A two-door cabinet needs an upright between its two bays. It stands between top and bottom panels 608 mm apart. The clear width is 962 mm, and each bay must keep at least 470.

Heights are from mid-height, depths from the case front. The shut doors reach back to 19, and the back panel's front face is at 384. Four 6 x 30 dowels at each end, at depths 50, 150, 250 and 350, sit 12 deep in the top and bottom. Shelf supports with 5 mm pins, 8 long, enter from both sides at heights -58, 0 and 58, depths 63 and 343. Each carries about 40 N.

An anti-tip strap is fixed from behind with two 4 x 40 screws, at heights 196 and 228. They pass through 10 mm before they reach this part and may see 70 N between them. Heated room; 300 a year.

Two pins of 8 mm meet from opposite sides at the same height, so the panel must be thicker than 16 mm. I take 18 mm MDF, which leaves bays of 472. The pin holes can then go straight through: one drilling serves both bays, with 2 mm between the pin ends.

The panel is 608 x 363, routed and painted. Its front edge stands at 21, which is 2 mm behind the shut doors, and its rear edge touches the back.

The end holes for the dowels are 6.1 across and 19 deep. With 12 in the neighbour that gives a 30 mm dowel 1 mm to spare, and about 6 mm of board stays on each side of the hole.

The strap screws enter the rear edge on the middle of the thickness. Their 2.8 mm pilots are 33 deep for 30 mm of screw, so the tip doesn't wedge the board open.

The part in CadQuery (millimetres):

```python
"""Divider, lying on its left face: x runs down from mid-height, y back from the case front."""

import cadquery as cq

HEIGHT = 900
STAND_H = 243
SPACER_T = 12
BOARD = 18
VENEER_T = 1
DOWEL_HOLE = 6.1
DOWEL_IN_EDGE = 19
DOWEL_Y = (50, 150, 250, 350)
BACK_Y = 384
DIVIDER_Y = 21
PIN_D, PIN_Y, PIN_PITCH = 5, (63, 343), 58  # 5 mm shelf-pin holes at three levels
STRAP_DROP = 76
STRAP_PITCH = 32
CASE_Z = STAND_H + SPACER_T
CASE_H = HEIGHT - VENEER_T - CASE_Z
CLEAR_H = CASE_H - 2 * BOARD
STRAP_PILOT = (2.8, 33)
PIN_HOLES = [(level * PIN_PITCH, y) for y in PIN_Y for level in (-1, 0, 1)]
STRAP_HEIGHTS = [CLEAR_H / 2 - STRAP_DROP - n * STRAP_PITCH for n in (0, 1)]  # above the middle of the case


def edge_dowels():
    """Dowel holes in both ends of an upright panel."""
    holes = (
        cq.Workplane("YZ", origin=(-CLEAR_H / 2, 0, BOARD / 2))
        .pushPoints([(y, 0) for y in DOWEL_Y])
        .circle(DOWEL_HOLE / 2)
        .extrude(DOWEL_IN_EDGE)
    )
    return holes.union(holes.translate((CLEAR_H - DOWEL_IN_EDGE, 0, 0)))


strap_pilots = (
    cq.Workplane("XZ", origin=(0, BACK_Y, BOARD / 2))
    .pushPoints([(-up, 0) for up in STRAP_HEIGHTS])
    .circle(STRAP_PILOT[0] / 2)
    .extrude(STRAP_PILOT[1])
)

divider = (
    cq.Workplane("XY", origin=(0, DIVIDER_Y, 0))
    .box(CLEAR_H, BACK_Y - DIVIDER_Y, BOARD, centered=(True, False, False))
    .faces(">Z")
    .workplane(origin=(0, 0, 0))
    .pushPoints(PIN_HOLES)
    .hole(PIN_D)
    .cut(edge_dowels())
    .cut(strap_pilots)
)

result = divider
```
